In a small vacuum line, a thin metal bellows takes up the few millimetres by which the chamber is shifted at assembly. Your part joins the bellows to the rest of the line.

All lengths count from its sealing face. That face meets a KF16 elbow: 16 mm bore, centring ring in a standard recess, and a clamp that reaches 6 mm behind the face and is 42 mm or more across. The bellows begins at 12 mm. It is a stack of stainless diaphragms 0.1 mm thick, 30 mm outside and 17 inside, and its first diaphragm is free at the outer edge.

Under vacuum the air draws the bellows' ends together with about 0.101 × 434 mm² = 44 N. Room air is outside. The joint to the bellows must be helium-tight, and we make 100 a year.

The difficulty is joining metal 0.1 mm thin to a solid flange. If both don't melt together, the diaphragm burns away before the flange is hot. So the bellows end is a lip that thins outward, from 2 mm at its root to 0.4 at its 30 mm rim. The rim meets the diaphragm edge to edge, and a micro-plasma weld runs round the outside, where it can be seen and reached.

The other end is a plain KF16 flange: 30 mm across, a 3 mm rim, a 15° back for the clamp, and a recess of 17.2 × 2.5 mm for the centring ring. Between them a neck of 20 mm diameter leaves the clamp at least 4 mm clear of the lip.

The bore is 16 mm throughout, so the part doesn't narrow the line. With a load of only 44 N, strength sets none of the sizes. I turn it in one piece from 304 bar, which welds well to the stainless diaphragms and saves a second vacuum joint.

CAD program (build123d, mm):

```python
"""Bellows flange."""

from functools import cache
from math import cos, radians, sin
from build123d import *

KF_D = 30
KF_RIM = 3
KF_RECESS = 17.2
KF_RECESS_H = 2.5
KF_TUBE = 20
KF_BORE = 16
KF_TAPER = 15
KF_RISE = sin(radians(KF_TAPER)) / cos(radians(KF_TAPER))
NIPPLE_L = 12
BELLOWS_D = 30
LIP_RIM = 0.4
LIP_ROOT = 2


def outline(points):
    with BuildSketch() as sketch:
        Polygon(*points, align=None)
    return sketch.sketch


def half_section(*points):
    """The half section of a round piece about z, from (diameter, z) points."""
    return Plane.XZ * outline([(d / 2, z) for d, z in points])


def kf_flange(z, way):
    """The (diameter, z) points of a KF16 flange whose face lies at z and looks along way, from the bore round to the tube."""
    steps = [(KF_BORE, KF_RECESS_H), (KF_RECESS, KF_RECESS_H), (KF_RECESS, 0), (KF_D, 0), (KF_D, KF_RIM), (KF_TUBE, KF_RIM + (KF_D - KF_TUBE) / 2 * KF_RISE)]
    return [(d, z - way * depth) for d, depth in steps]


def weld_lip(z, way):
    """The (diameter, z) points of a lip for the bellows, whose face lies at z and looks along way, from the bore round to the tube."""
    return [(d, z - way * depth) for d, depth in ((KF_BORE, 0), (BELLOWS_D, 0), (BELLOWS_D, LIP_RIM), (KF_TUBE, LIP_ROOT))]


@cache
def make_bellows_flange():
    with BuildPart() as part:
        revolve(half_section(*kf_flange(0, -1), *weld_lip(NIPPLE_L, 1)[::-1]))
    return part.part


result = make_bellows_flange()
```
